Design the moving contact for a one-pole, three-way circuit in a rotary switch: 28 V, 2 A, 20,000 a year.

It lies on the front of an insulating rotor, 5.5 mm in radius and 3.95 mm long, and must be fixed to it through two slots. They are on opposite sides of the shaft axis. Seen from the front, their centre line is 60° counter-clockwise from the contact direction. Each slot is 1.4 mm across this line and 0.7 mm along it; its middle is 4.25 mm from the axis along the line, and 0.85 mm to the counter-clockwise side of it.

Spring jaws made for 0.4 mm of thickness grip it from both faces:
- the common's pads, from 6.15 to 6.6 mm radius, must touch at every angle;
- the ways' pads, from 7.5 to 7.95 mm radius, 0.9 mm wide and 30° apart, must touch only when selected. In between, both neighbours must be joined for a moment.

Nothing may reach beyond 9 mm radius, where the jaws' strips close in.

A ring with one tab answers both sets of pads. The ring runs from 5.1 to 7.0 mm radius: always under the common, and 0.5 mm short of the ways. The tab reaches 8.2 mm.

Its width decides the changeover. Neighbouring pads are 4.0 mm apart at their centres and 3.1 mm between near edges, so a 3.6 mm tab joins both in passing.

The blade is stamped from 0.4 mm brass C260 and silver plated. The ring's section is 0.76 mm², which makes 2.6 A/mm² even if all the current goes one way round.

Two prongs are bent down out of the ring's own opening. To pass the 3.95 mm rotor each needs about 6 mm of strip, more than the opening's 5.1 mm radius. Head on they would overlap in the blank. Set 0.85 mm to either side, they lie next to each other with 0.5 mm between them. Their forked ends are spread behind the rotor, over the ends of the slots.

The part in FreeCAD (millimetres):

```python
"""Front blade."""

import math

import FreeCAD as App
import Part
from FreeCAD import Vector

WHITE_T = 2.9
ROTOR_R = 5.5
FLOAT = 0.25
RIM_T = 0.8
BLADE_T, BLADE_BORE_R, RING_R, TAB_R = 0.4, 5.1, 7.0, 8.2
TAB_W = 3.6  # the tab makes before it breaks, so that no pole opens between positions
PRONG_R, PRONG_W, PRONG_BEND, PRONG_ANGLE = 4.2, 1.2, 0.35, 60
PRONG_OFFSET = 0.85  # the front blade's two long prongs lie side by side in the flat
THICK_WEB = WHITE_T + FLOAT + RIM_T


def blade_ring():
    """A ring with a tab along x."""
    tab_x = math.sqrt(TAB_R**2 - (TAB_W / 2) ** 2)
    a = Vector(0, -TAB_W / 2, 0)
    b = Vector(tab_x, -TAB_W / 2, 0)
    c = Vector(tab_x, TAB_W / 2, 0)
    d = Vector(0, TAB_W / 2, 0)
    outline = Part.Wire([
        Part.makeLine(a, b),
        Part.Arc(b, Vector(TAB_R, 0, 0), c).toShape(),
        Part.makeLine(c, d),
        Part.makeLine(d, a),
    ])
    tab = Part.Face(outline).extrude(Vector(0, 0, BLADE_T))
    bore = Part.makeCylinder(BLADE_BORE_R, BLADE_T)
    ring = Part.makeCylinder(RING_R, BLADE_T).fuse(tab).removeSplitter()
    upright = [
        e for e in ring.Edges
        if abs(e.Vertexes[0].Z - e.Vertexes[-1].Z) > BLADE_T / 2
    ]
    return ring.makeFillet(0.3, upright).cut(bore)


def prong_tip():
    """A prong's forked end in (across, beyond the rotor), spread over the slot's ends."""
    half = [(0.95, 0), (1.2, 0.6), (0.9, 0.75), (0, 0.2)]
    return half + [(-y, z) for y, z in reversed(half[:-1])]


web = THICK_WEB
prongs = 2
offset = PRONG_OFFSET

inner_x, outer_x = PRONG_R - BLADE_T / 2, PRONG_R + BLADE_T / 2
bend_x = outer_x + PRONG_BEND


def prong_point(x, z):
    """A point of the prong's profile, on its side face."""
    return Vector(x, offset - PRONG_W / 2, z)


def bend(radius, start, end):
    """A quarter bend between the flat and the prong."""
    reach = radius * math.sqrt(0.5)
    middle = prong_point(bend_x - reach, -PRONG_BEND + reach)
    return Part.Arc(start, middle, end).toShape()


points = [
    prong_point(x, z)
    for x, z in [
        (ROTOR_R, BLADE_T),
        (bend_x, BLADE_T),
        (inner_x, -PRONG_BEND),
        (inner_x, -web),
        (outer_x, -web),
        (outer_x, -PRONG_BEND),
        (bend_x, 0),
        (ROTOR_R, 0),
    ]
]
profile = Part.Wire([
    Part.makeLine(points[0], points[1]),
    bend(PRONG_BEND + BLADE_T, points[1], points[2]),
    Part.makeLine(points[2], points[3]),
    Part.makeLine(points[3], points[4]),
    Part.makeLine(points[4], points[5]),
    bend(PRONG_BEND, points[5], points[6]),
    Part.makeLine(points[6], points[7]),
    Part.makeLine(points[7], points[0]),
])
prong = Part.Face(profile).extrude(Vector(0, PRONG_W, 0))

tip_points = [Vector(inner_x, offset + y, -web - z) for y, z in prong_tip()]
tip = Part.Face(Part.makePolygon(tip_points + tip_points[:1])).extrude(Vector(BLADE_T, 0, 0))
prong = prong.fuse(tip).removeSplitter()

blade = blade_ring()
for i in range(prongs):
    blade = blade.fuse(
        prong.rotated(Vector(0, 0, 0), Vector(0, 0, 1), PRONG_ANGLE + i * 360 / prongs)
    )

result = blade.removeSplitter()
Part.show(result)
```
